Each cutter spindle of a moulder runs in a Ø95 mm barrel that slides ±10 mm along its axis in a housing, to line up profiles. This part joins the barrel to its setting screw. Distances are from the barrel's axis.

- The barrel has a flat 45 mm out, 20 mm long and 30 mm wide, over a 15 mm wall.
- The housing's outer face is 62 mm out. A window through it measures 40 mm along the barrel and 30.1 mm across, with 3.2 mm corner radii.
- The steel setting screw, Tr12 × 2, runs parallel to the barrel, 84 mm out and 38 mm to the side.
- The part must keep the barrel from turning and end its travel at ±10 mm.
- On upright spindles it lifts the cartridge, estimated at 30 kg. A separate clamp holds the barrel during cutting.
- Four per machine, 1,440 a year.

One piece does three jobs here: nut, key and stop. A stem stands on the barrel's flat and passes out through the window; outside the housing an arm reaches sideways to the screw.

The stem is 30 mm wide in a 30.1 mm window, so the barrel can't turn. It is 20 mm thick in a 40 mm window, which gives exactly ±10 mm. Chamfers of 3 mm along its edges clear the window's rounded corners; a sharp edge would jam there at the end of travel.

I mill it from CuSn12 bar because the thread runs on a steel screw. With 20 mm of thread, 300 N gives 300/(π × 11 × 1 × 10) = 0.9 MPa, which is light.

Two M6 × 50 screws run down the stem into the barrel, with their heads sunk 10 mm. They engage 9 mm of the 15 mm wall, so they don't reach the bearings' room.

The model, in build123d:

```python
"""Axial nut. Its stem runs in a window of the housing, which keeps the barrel from turning and ends its travel."""

from collections import namedtuple
from build123d import *

ADD, CUT = Mode.ADD, Mode.SUBTRACT
UP = (0, 0, 1)
RIGHT = (1, 0, 0)
AFT = (0, 1, 0)
Screws = namedtuple("Screws", "kind d length grip way places")
CAP = "Cap screw"
CLEARANCE = {3: 3.4, 4: 4.5, 5: 5.5, 6: 6.6, 8: 9, 10: 11, 12: 13.5, 16: 17.5}
COUNTERBORE = {3: 6.5, 4: 8, 5: 10, 6: 11, 8: 15, 10: 18, 12: 20}


def about(middle, size):
    return middle - size / 2, middle + size / 2


def aimed(point, way, x_dir=None):
    """The place whose z axis points along way."""
    return Plane(origin=point, x_dir=x_dir or (AFT if abs(Vector(way).X) > 0.99 else Vector(RIGHT) - Vector(way) * Vector(way).X), z_dir=way).location


SHAFT_OFFSET = 38
LUG_FLAT = -45
LUG_T = 20
LUG_W = 30
AXIAL_SCREW_AT = (SHAFT_OFFSET, -84)
AXIAL_D = 12
LUG_CHAMFER = 3
LUG_SCREWS = Screws(CAP, 6, 50, 41, AFT, [(x, LUG_FLAT, 0) for x in (-7.5, 7.5)])


def across(axis, at):
    """The sketch plane square to an axis: y and z across X, x and z across Y, x and y across Z."""
    return {"X": Plane.YZ.offset(at), "Y": Plane.XZ.offset(-at), "Z": Plane.XY.offset(at)}[axis]


def pushed(sketch, axis, span, mode):
    extrude(sketch, span[1] - span[0], dir={"X": RIGHT, "Y": AFT, "Z": UP}[axis], mode=mode)


def outline(points, plane):
    """A closed sketch through (u, v), or (u, v, radius) at a rounded corner."""
    with BuildSketch(plane) as sketch:
        Polygon(*[p[:2] for p in points], align=None)
        for u, v, radius in (p for p in points if len(p) > 2):
            fillet(sketch.vertices().sort_by_distance((u, v, 0))[0], radius)
    return sketch.sketch


def prism(points, axis, span, mode=ADD):
    pushed(outline(points, across(axis, span[0])), axis, span, mode)


def boss(d, axis, span, *centres, mode=ADD):
    with BuildSketch(across(axis, span[0])) as sketch:
        with Locations(*map(tuple, centres or [(0, 0)])):
            Circle(d / 2)
    pushed(sketch.sketch, axis, span, mode)


def bore(d, axis, span, *centres):
    boss(d, axis, span, *centres, mode=CUT)


def drill(d, places, way, span):
    with Locations(*[aimed(Vector(p) + Vector(way) * (sum(span) / 2), way) for p in places]):
        Cylinder(d / 2, abs(span[1] - span[0]), mode=CUT)


def cleared(screws, sunk=0):
    drill(CLEARANCE[screws.d], screws.places, screws.way, (-screws.grip, 0))
    if sunk:
        drill(COUNTERBORE[screws.d], screws.places, screws.way, (-screws.grip - sunk, -screws.grip))


(x, y), half = AXIAL_SCREW_AT, LUG_W / 2
with BuildPart() as nut:
    prism([(-half, LUG_FLAT), (-half, y - 12, 5), (x + 12, y - 12, 10), (x + 12, y + 12, 10), (half, y + 12, 6.5), (half, LUG_FLAT)], "Z", about(0, LUG_T))
    chamfer(nut.faces().filter_by(Plane.XY).edges(), LUG_CHAMFER)  # clear of the window's round corners
    bore(AXIAL_D, "Z", about(0, LUG_T), AXIAL_SCREW_AT)
    cleared(LUG_SCREWS, sunk=10)

result = nut.part
```
